Below each engine door of our mulcher there is a gap in the hood's skin. Close it, and give the door's latch something to hold on to.

Heights are from the hood's lower edge. The opening is 794 mm long between the neighbouring skins, which are 2 mm sheet. At its ends two upright steel hoops show behind the skin, 12.5 mm of one and 33.5 mm of the other. The door's lower edge is at 74 mm. The deck plate that the hood stands on fills 0 to 6 mm, just inboard, and its edge should be covered from rain and chaff. Don't reach lower than 40 mm below the hood's edge.

The toggle latch sits at mid-length with two 4 mm rivets, at 9 and 40 mm height, and pulls up with 1,000 N, in a line 7.4 mm outside the skin's face. 300 a year.

This is a flat strip in the plane of the skins, so it is the same 2 mm DC01 sheet, laser-cut.

At 788 mm long it leaves 3 mm at each end. It laps the hoops by 9.5 mm and 30.5 mm, and is welded to them there. The top edge is at 71 mm, 3 mm below the door. The bottom edge hangs 12 mm below the hood's, so rain drips off past the deck's edge instead of running in over it. The two lower corners, where hands and branches pass, are rounded to 3 mm.

Two 4.3 mm holes take the latch's rivets. Each rivet carries about 500 N, which presses on the sheet's hole with 500 / (4 × 2) = 63 MPa, so the latch needs no backing plate. The pull runs along the sheet, but 8.4 mm outside its middle, so it also twists the strip. Each half takes 4.2 N m over some 374 mm to its hoop. With a torsion constant of 83 × 2³ / 3 = 221 mm⁴ it turns by 4,200 × 374 / (80,000 × 221) = 0.089 rad, or 5°. While the door is latched, the bottom edge therefore stands out by about 4 mm at mid-length, and the top edge leans in. The shear stress is only 4,200 × 2 / 221 = 38 MPa, so the strip springs back when the latch is opened. The strip is symmetrical about its middle and fits either side.

CAD program (build123d, mm):

```python
"""Sill."""

from functools import cache
from build123d import *

SHEET = 2
GAP = 1.5
DOOR_Y0 = -207
DOOR_Y1 = 584
DOOR_H = 74
SILL_DROP = 12
LATCH_H = 53
LATCH_RIVETS = (-13, -44)
RIVET_HOLE = 4.3
DOOR_L = DOOR_Y1 - DOOR_Y0 - 2 * GAP
CUT = Mode.SUBTRACT


def outline(*corners):
    """A polygon; a third number rounds that corner."""
    with BuildSketch() as shape:
        Polygon(*[c[:2] for c in corners], align=None)
        for c in corners:
            if len(c) > 2:
                fillet(shape.vertices().sort_by_distance((c[0], c[1], 0))[0], c[2])
    return shape.sketch


def bores(diameter, places):
    """Round holes in the sketch being drawn."""
    with Locations(*places):
        Circle(diameter / 2, mode=CUT)


@cache
def make_sill():
    with BuildPart() as sill:
        with BuildSketch():
            add(outline((-DOOR_L / 2, -SILL_DROP, 3), (DOOR_L / 2, -SILL_DROP, 3), (DOOR_L / 2, DOOR_H - 2 * GAP), (-DOOR_L / 2, DOOR_H - 2 * GAP)))
            bores(RIVET_HOLE, [(0, LATCH_H + h) for h in LATCH_RIVETS])
        extrude(amount=SHEET)
    return sill.part


result = make_sill()
```
